- Two round posts, one on a fixed rod and one holding a solder-wire nozzle, have to be joined so that each can be turned by hand and then locked.
- Datum: midway between the posts' axes, on the plane of their shoulders.
- Posts: parallel, at x ±10 mm; spigots 5.96 mm in diameter and 7 mm long, behind shoulders 10 mm across.
- Keys reach the joint from above only.
- Load: jammed wire can push the nozzle with 51 N at up to 20 mm from the rod's post, and the setting must not slip.
- Hot flux vapour; a soldering tip works nearby.
- 300 a year.

Jammed wire can twist the joint with 51 N x 20 mm, about 1.0 N m. An M3 screw tightened to 1 N m presses with roughly 1,670 N. At a friction of 0.15 on both sides of a 6 mm spigot that holds about 1.5 N m, so one screw on each post is enough and no slit clamp is needed.

The link is a bar of 6061, 34 x 14 x 7 mm, milled from block. Its thickness equals the spigots' length. Two 6 mm holes take the spigots, with a small chamfer to lead them in.

The holes lie below the middle of the bar. The 9 mm above their axes leaves 6 mm of M3 thread over each spigot, while 5 mm below matches the edge of the posts' shoulders. Both screws stand upright, where a key reaches them. Corners are rounded to 1.5 mm.

The model, in FreeCAD:

```python
"""Nozzle link."""

import FreeCAD as App
import Part
from FreeCAD import Vector

FRONT = Vector(0, -1, 0)
UP = Vector(0, 0, 1)
BOTH = (-1, 1)
NOZZLE_LINK = 20
POST_SPIGOT = 7
LINK_BAR = (7, 5, 9)  # nozzle link: beyond, below and above its eyes


def drill(shape, points, out, d, depth, lead_in=0):
    """Holes sunk into the face that looks toward out."""
    for p in points:
        shape = shape.cut(Part.makeCylinder(d / 2, depth, p, -out))
        if lead_in:
            shape = shape.cut(Part.makeCone(d / 2 + lead_in, d / 2, lead_in, p, -out))
    return shape


beyond, below, above = LINK_BAR
half = NOZZLE_LINK / 2 + beyond
link = Part.makeBox(2 * half, POST_SPIGOT, below + above, Vector(-half, 0, -below))
link = link.makeFillet(1.5, [e for e in link.Edges if abs(e.Length - POST_SPIGOT) < 1e-6])
link = drill(link, [Vector(i * NOZZLE_LINK / 2, 0, 0) for i in BOTH], FRONT, 6, POST_SPIGOT, 0.3)
link = drill(link, [Vector(i * NOZZLE_LINK / 2, POST_SPIGOT / 2, above) for i in BOTH], UP, 3, above)

result = link
Part.show(result)
```
